Power cables and signal lines of a laser cutter share one open, earthed steel tray along the frame. Servo power disturbs sensor signals, so the two need a screen between them. Design that screen.
- Tray: 2760 mm long, 68 mm wide inside, walls 38 mm above its floor.
- The screen's middle plane stands 12.5 mm outward from the tray's middle.
- Outer lane: one 18 mm cable with four 7 mm cables stacked on it, 32.5 mm high in all.
- Inner lane: twenty lines of 4 to 9 mm, stacked up to 30 mm high.
- Lines are laid in from above, and some cross over the screen on their way out.
- It must stay upright when cables are pulled against it.
- 200 machines a year, one screen in each.

The screen should be conductive, joined to the earthed tray, and thin. I use a straight strip of 2 mm DC01, cut by laser and stitch-welded to the tray's floor. Short welds hold it upright without warping the thin sheet.

At 2 mm the outer lane keeps 34 - 12.5 - 1 = 20.5 mm for the 18 mm cable. A folded foot for screws would lie under the cables and lift them, so the strip has none.

It is 38 mm high, level with the tray's walls. That is 5.5 mm more than the power stack, so only the cables that cross over it come in sight of a signal line. It runs the full 2760 mm for the same reason.

The two upper corners are rounded at 10 mm, so that a cable leaving the tray does not rub on a point. As the laser cuts it, the long top edge would be too sharp for the lines that cross it and for the hands that lay them in. Both its edges, and those of the corners and ends, are rounded to 0.5 mm before the strip is welded in, which leaves a flat of 1 mm between them.

The model, in OpenSCAD:

```openscad
// Line divider. Stands on edge in a tray, and parts power from signals.
// z = 0 is the underside of the tray's 2 mm floor, so the strip starts at z = 2; x = 0 is the strip's own middle plane.

$fn = 96;

SHEET = 2;
CROSS_Y = 620;
CROSS_W = 150;
BEARER = 90;
ZONE = 820;
ZONE_YS = [for (k = [0 : 2]) CROSS_Y + CROSS_W / 2 + BEARER + ZONE / 2 + k * (ZONE + CROSS_W)];
LINE_TRAY_H = 40;
LINE_TRAY_L = ZONE_YS[2] - ZONE_YS[0] + ZONE;
EDGE_R = 0.5;  // on the edges that lines and hands meet

// A plate outline with square lower corners and rounded upper ones.
module arch(half, z0, z1, radius) {
    hull() {
        translate([-half, z0])
            square([2 * half, z1 - radius - z0]);
        for (side = [-1, 1])
            translate([side * (half - radius), z1 - radius])
                circle(r = radius);
    }
}

length = LINE_TRAY_L;

// The hull of slices that shrink as they thicken rounds the edges of top, corners and ends; the foot stays square.
hull()
    for (a = [0 : 15 : 90]) {
        inset = EDGE_R * (1 - cos(a));
        thick = SHEET - 2 * EDGE_R * (1 - sin(a));
        translate([-thick / 2, 0, 0])
            rotate([90, 0, 90])
                linear_extrude(height = thick)
                    arch(length / 2 - inset, SHEET, LINE_TRAY_H - inset, 10 - inset);
    }
```
